The shaft of a 50 W servo motor carries rotor, bearings and encoder. Distances are behind the mounting face unless stated.
- Output: 8 h6, to 25 in front of the face, through a 12 mm opening.
- Front bearing: bore 10, from 1.2 to 7.2, inner ring 13.8 outside; a DIN 471 10 × 1 circlip holds it in front.
- Rotor core: bore 10, from 11.1 to 26.1, bonded, with a 2 × 2 × 10 key.
- Rear bearing: bore 8, from 30.5 to 35.5, pushed forward by a spring.
- A fixed 7.6 mm hole surrounds the shaft from 37.1 to 40.0.
- Encoder hub: bore 5, starting at 40.5, with an M2 set screw at 42.5. The shaft must end before 45.7.
- Loads: 98 N sideways 16.7 in front of the face, 98 N push inwards, 0.59 N m.
- Up to 6000 rpm.
- 30,000 a year.

Every fit must run true to one axis, so the shaft is turned from C45 bar and its seats are ground between centres; both ends keep their centre holes.

Diameters fall from a 12 mm collar towards each end, so everything slides on from its own side. The collar stops the front bearing on one face and the rotor core on the other, and stays inside the 13.8 mm inner ring. Bearing seats are 0.005 mm over size for a light press. The rotor's seat is 9.97 mm, which leaves room for glue.

Each shoulder that locates a piece has a groove 1.1 wide and 0.2 deep, where the wheel runs out. The neck is 7 mm, 0.3 mm clear of the fixed hole. The 4.98 mm stub has a flat for the set screw.

Bending is worst where 8 mm meets 9 mm, 3.3 mm in front of the face: 98 × 13.4 / 50.3 = 26 MPa, low for this steel.

CAD program (build123d, mm):

```python
"""Shaft."""

from build123d import *

FLANGE_T = 6
FRONT_BEARING = (10, 22, 6, 13.8)  # 6900 ZZ: bore, outside, width, inner ring
FRONT_BEARING_Y = 1.2
FRAME_L = 28
BRACKET_Y = FLANGE_T + FRAME_L
REAR_BEARING = (8, 16, 5, 10.6)  # 688 ZZ: bore, outside, width, inner ring
REAR_SEAT_FLOOR = 2.5
WAVE_ROOM = 1
REAR_BEARING_Y = BRACKET_Y + REAR_SEAT_FLOOR - WAVE_ROOM - REAR_BEARING[2]
SHEET_T, SHEETS = 0.35, 39  # counted off to the stack's length, within half a sheet
STACK_Y = 11.75
STACK_L = SHEETS * SHEET_T
SHAFT_D, SHAFT_OUT = 8, 25
SHAFT_CHAMFER = 0.3
LAND_D, LAND_Y = 9, -3.3
CENTRE_D, CENTRE_PILOT_D, CENTRE_DEPTH = 2.8, 1.25, 3.2  # centre hole DIN 332 A 1.25
JOURNAL_FIT = 0.005  # k5
JOURNAL_RUN = 0.4
REAR_CENTRE_D = 2.2
GROOVE_W, GROOVE_DEPTH = 1.1, 0.2  # for the circlip DIN 471 10 x 1, and as a relief at each ground shoulder
CLIP_LAND = 1.3
COLLAR_D = 12
YOKE_BORE = 10
YOKE_PLAY = 0.03
YOKE_L = 15
YOKE_Y = STACK_Y + (STACK_L - YOKE_L) / 2
ROTOR_KEY_W = 2
ROTOR_KEY_L = 10
KEYSEAT_DEPTH = 1.2
KEYSEAT_X, KEYSEAT_Y = YOKE_BORE / 2 - KEYSEAT_DEPTH, YOKE_Y + YOKE_L / 2
NECK_D, STUB_D, STUB_FLAT = 7, 4.98, 2
HUB_Y = 40.5
HUB_BORE = 5
HUB_L = 6
SHAFT_END = HUB_Y + 4.8
FLAT_Y = HUB_Y + 0.7


def across(y):
    """The plane across the motor at y; its normal points to the shaft's tip."""
    return Plane.XZ.offset(-y)


def half_section(points):
    """Half of a round piece: corners (r, y), (r, y, chamfer) or (r, y, -radius)."""
    with BuildSketch() as half:
        with BuildLine():
            Polyline([p[:2] for p in points], close=True)
        make_face()
        for r, y, size in (p for p in points if len(p) == 3):
            corner = half.vertices().sort_by_distance((r, y, 0))[0]
            if size > 0:
                chamfer(corner, size)
            else:
                fillet(corner, -size)
    return half.sketch


CLIP_GROOVE_Y = FRONT_BEARING_Y - GROOVE_W
SHAFT_STEPS = [  # diameter, from, to
    (SHAFT_D, -SHAFT_OUT, LAND_Y),
    (LAND_D, LAND_Y, CLIP_GROOVE_Y - CLIP_LAND),
    (FRONT_BEARING[0] + JOURNAL_FIT, CLIP_GROOVE_Y - CLIP_LAND, FRONT_BEARING_Y + FRONT_BEARING[2]),
    (COLLAR_D, FRONT_BEARING_Y + FRONT_BEARING[2], YOKE_Y),
    (YOKE_BORE - YOKE_PLAY, YOKE_Y, REAR_BEARING_Y),
    (REAR_BEARING[0] + JOURNAL_FIT, REAR_BEARING_Y, REAR_BEARING_Y + REAR_BEARING[2] + JOURNAL_RUN),
    (NECK_D, REAR_BEARING_Y + REAR_BEARING[2] + JOURNAL_RUN, HUB_Y),
    (STUB_D, HUB_Y, SHAFT_END),
]
COLLAR_STEP = 3
SHAFT_GROOVES = [  # diameter that it is cut into, from
    (FRONT_BEARING[0], CLIP_GROOVE_Y),
    (FRONT_BEARING[0], FRONT_BEARING_Y + FRONT_BEARING[2] - GROOVE_W),
    (YOKE_BORE, YOKE_Y),
    (REAR_BEARING[0], REAR_BEARING_Y),
    (HUB_BORE, HUB_Y),
]

outline = []
for k, (d, start, end) in enumerate(SHAFT_STEPS):
    outline.append((d / 2, start, SHAFT_CHAMFER) if k <= COLLAR_STEP else (d / 2, start))
    outline.append((d / 2, end, SHAFT_CHAMFER) if k >= COLLAR_STEP else (d / 2, end))
with BuildPart() as shaft:
    revolve(half_section([(0, -SHAFT_OUT), *outline, (0, SHAFT_END)]), Axis.Y)
    with Locations(across(-SHAFT_OUT)):
        CounterSinkHole(CENTRE_PILOT_D / 2, CENTRE_D / 2, CENTRE_DEPTH, counter_sink_angle=60)
    # second centre, grooves and keyseat
    with Locations(Plane.ZX.offset(SHAFT_END)):
        CounterSinkHole(CENTRE_PILOT_D / 2, REAR_CENTRE_D / 2, CENTRE_DEPTH, counter_sink_angle=60)
    for d, start in SHAFT_GROOVES:
        with BuildSketch(across(start)):
            Circle(COLLAR_D / 2)
            Circle(d / 2 - GROOVE_DEPTH, mode=Mode.SUBTRACT)
        extrude(amount=-GROOVE_W, mode=Mode.SUBTRACT)
    with BuildSketch(Plane.YZ.offset(KEYSEAT_X)):
        with Locations((KEYSEAT_Y, 0)):
            SlotOverall(ROTOR_KEY_L, ROTOR_KEY_W)
    extrude(amount=ROTOR_KEY_W, mode=Mode.SUBTRACT)
    # flat for the hub's set screw
    with Locations((STUB_FLAT, FLAT_Y, 0)):
        Box(STUB_D, HUB_L, STUB_D, align=(Align.MIN, Align.MIN, Align.CENTER), mode=Mode.SUBTRACT)

result = shaft.part
```
